A sheet-metal chip hood hangs on the carriage of a router, and this member carries its lower rear edge. Measured from the carriage's middle, the carriage offers M8 threads at 75 and 175 mm to both sides, 20 mm above the hood's lower edge, while the hood's end sheets stand at -738 and +558 mm; the far end brings about 130 N. Two strip curtains hang from its front face on M4 screws at -694, -414, -134, -46, 234 and 514 mm, on the same level as the threads, and 30 are needed a year.

The carriage holds only the middle of a hood 1.3 m wide, so the member must bridge 563 mm from its last screw to the far end. Sawn steel tube, 40 x 30 x 3 mm and 1296 mm long, fits between the hood's end sheets and can be welded to them.

Standing 40 mm high, the tube has a section modulus of about 3630 mm³, its rounded corners allowed for. The end load gives 130 x 563 / 3630 = 20 N/mm² and a sag of about 0.5 mm.

Clamping through both walls would crush the tube. So the front wall has 15 mm holes that let each M8 screw and its head through, and the head bears on the rear wall, which has 9 mm holes. All of them lie at mid-height, where bending stresses the tube least. The curtains' M4 threads are cut straight into the 3 mm front wall, clear of the large holes.

CAD program (build123d, mm):

```python
"""Hood beam. It lies along y, measured from the carriage's middle. The carriage's face is at x = 245, and the hood's lower edge at z = 1160, its height above the floor."""

from collections import namedtuple
from build123d import *

UP = (0, 0, 1)
RIGHT = (1, 0, 0)
REAR = (0, 1, 0)
CLEARANCE = {3: 3.4, 4: 4.5, 5: 5.5, 6: 6.6, 8: 9, 10: 11, 12: 13.5, 16: 17.5}
COUNTERBORE = {4: 8.5, 5: 9.5, 6: 11, 8: 15, 10: 18, 12: 20}
HOOD_X = (245, 900)
HOOD_Y = (-740, 560)
HOOD_Z = (1160, 1520)
HOOD_T = 2
HOOD_BEAM = (40, 30, 3)
CURTAIN, CURTAIN_Z = (640, 2, 177), 1180
LOW = (Align.CENTER, Align.CENTER, Align.MIN)
HIGH = (Align.CENTER, Align.CENTER, Align.MAX)
CUT = Mode.SUBTRACT


def mid(pair):
    return (pair[0] + pair[1]) / 2


def span(pair):
    return pair[1] - pair[0]


def about(size, middle=0):
    return (middle - size / 2, middle + size / 2)


def row(count, pitch, middle=0):
    return [middle + (k - (count - 1) / 2) * pitch for k in range(count)]


def facing(point, way, along=None):
    """A place at that point whose z is the given way."""
    return Location(Plane(origin=point, x_dir=along, z_dir=way))


def across(axis, at):
    """The sketch plane square to an axis. Its coordinates are y z for X, z x for Y, and x y for Z."""
    return {"X": Plane.YZ, "Y": Plane.ZX, "Z": Plane.XY}[axis].offset(at)


def slab(axis, ends, outline, radius=0, mode=Mode.ADD):
    """An outline with rounded corners, extruded along an axis."""
    with BuildSketch(across(axis, min(ends))) as face:
        Polygon(*outline, align=None)
        if radius:
            fillet(face.vertices(), radius)
    extrude(face.sketch, abs(span(ends)), dir=across(axis, 0).z_dir, mode=mode)


def plate(axis, ends, a, b, radius=0, mode=Mode.ADD):
    slab(axis, ends, [(a[0], b[0]), (a[1], b[0]), (a[1], b[1]), (a[0], b[1])], radius, mode)


def box_section(axis, ends, size, centre=(0, 0)):
    w, h, wall = size
    plate(axis, ends, about(w, centre[0]), about(h, centre[1]), 2 * wall)
    plate(axis, ends, about(w - 2 * wall, centre[0]), about(h - 2 * wall, centre[1]), wall, CUT)


Bolts = namedtuple("Bolts", "size length grip seats sunk kind")


def bolts(size, length, grip, out, points, sunk=0, kind="Screw"):
    return Bolts(size, length, grip, [facing(p, out) for p in points], sunk, kind)


def buttons(size, length, grip, out, points):
    return bolts(size, length, grip, out, points, kind="Button screw")


def carried(joint, *places):
    """The joint of a piece, as it lies once the piece is at those places."""
    return joint._replace(seats=[place * seat for place in places for seat in joint.seats])


def clear(*joints):
    for joint in joints:
        with Locations(*joint.seats):
            Cylinder(CLEARANCE[joint.size] / 2, joint.grip, align=LOW, mode=CUT)
        if joint.sunk:
            with Locations(*[seat * Pos(0, 0, joint.grip) for seat in joint.seats]):
                Cylinder(COUNTERBORE[joint.size] / 2, joint.sunk, align=LOW, mode=CUT)


def tap(through, *joints):
    """Threads right through a wall of that thickness."""
    for joint in joints:
        with Locations(*joint.seats):
            Cylinder(joint.size / 2, through, align=HIGH, mode=CUT)


HOOD_BEAM_BOLTS = bolts(8, 20, HOOD_BEAM[2], RIGHT, [(HOOD_X[0], y, CURTAIN_Z) for y in (-175, -75, 75, 175)], HOOD_BEAM[1] - HOOD_BEAM[2])
CURTAIN_BOLTS = buttons(4, 12, CURTAIN[1] + 3, UP, [(x, 0, 0) for x in row(3, 280)])
BACK_CURTAINS = [facing((HOOD_X[0] + HOOD_BEAM[1], y, CURTAIN_Z), RIGHT, REAR) for y in row(2, span(HOOD_Y) / 2 - 2, mid(HOOD_Y))]

h, w, wall = HOOD_BEAM
with BuildPart() as p:
    box_section("Y", (HOOD_Y[0] + HOOD_T, HOOD_Y[1] - HOOD_T), HOOD_BEAM, (HOOD_Z[0] + h / 2, HOOD_X[0] + w / 2))
    clear(HOOD_BEAM_BOLTS)
    tap(wall, carried(CURTAIN_BOLTS, *BACK_CURTAINS))

result = p.part
```
